- Removable rear wall of a refrigerated centrifuge. Behind it are a compressor and mains wiring, which fingers must not reach.
- Yearly need: 2,000.
- Datum: rotor's axis and bench; x right, y rearward, z up, mm.
- Case sides: inner faces at x ±153.5, ending at y 400.
- Case top: 1.5 thick, underside z 212.5, with two slots, 20.6 wide and 2 deep front to back, at x ±110, y 395.75.
- Floor: underside z 10. Its upturned rear edge has its outer face at y 395 and takes M4 screws at x −110, 0 and 110, z 23, each with a toothed washer under its head. The floor is earthed.
- The cooling fan, with a bore of Ø114, draws room air in through the case's left side. Warmed, it leaves through this wall and other vents.
- The cooling unit reaches back to y 384.
- It carries only its own weight, and is wiped with detergent.

The wall must come off for service, let air out and keep fingers out. With case and floor around its edges it needs no flanges, so it is a flat sheet of 1.5 mm DC01, laser-cut and powder-coated.

Two tabs, 20 mm wide, rise 1.3 mm above the top edge. The panel is offered up slightly low, then lifted so that the tabs enter the case's slots. They hold the top, and only the three screws at the bottom need a tool. The toothed washers under their heads must stay: they cut through the powder coat and earth the wall, which a loose mains wire could otherwise make live. The tabs end 0.2 mm below the case's upper surface, so nothing sticks out there. A width of 306 mm leaves 0.5 mm at each side.

Air leaves through 42 slots of 4.5 x 56 mm. Together they give 42 x 248 mm² = 104 cm², against 102 cm² for the fan's bore, so this wall alone can pass that fan's air. A finger does not pass 4.5 mm.

The part in CadQuery (millimetres):

```python
"""Back panel."""

import cadquery as cq

HALF = 155
DECK = 214
SKIN = 1.5
FOOT_H = 10
VENT_W, VENT_PITCH, VENT_H, VENT_COUNT = 4.5, 8, 56, 21
VENT_ROWS = (174, 102)
PANEL_Y, PANEL_TAB_X, PANEL_SCREWS = 395, 110, [(x, 23) for x in (-110, 0, 110)]

top = DECK - SKIN
vents = [
    ((i - (VENT_COUNT - 1) / 2) * VENT_PITCH, z)
    for z in VENT_ROWS
    for i in range(VENT_COUNT)
]

result = (
    cq.Workplane("XZ", origin=(0, PANEL_Y, 0))
    .moveTo(0, (FOOT_H + top) / 2)
    .rect(2 * (HALF - SKIN) - 1, top - FOOT_H)
    .extrude(-SKIN)
    .edges("|Y")
    .fillet(3)
    .pushPoints([(-PANEL_TAB_X, top), (PANEL_TAB_X, top)])
    .rect(20, 2 * SKIN - 0.4)
    .extrude(-SKIN)
    .pushPoints(vents)
    .slot2D(VENT_H, VENT_W, 90)
    .cutBlind(-SKIN)
    .pushPoints(PANEL_SCREWS)
    .circle(2.25)
    .cutBlind(-SKIN)
)
```
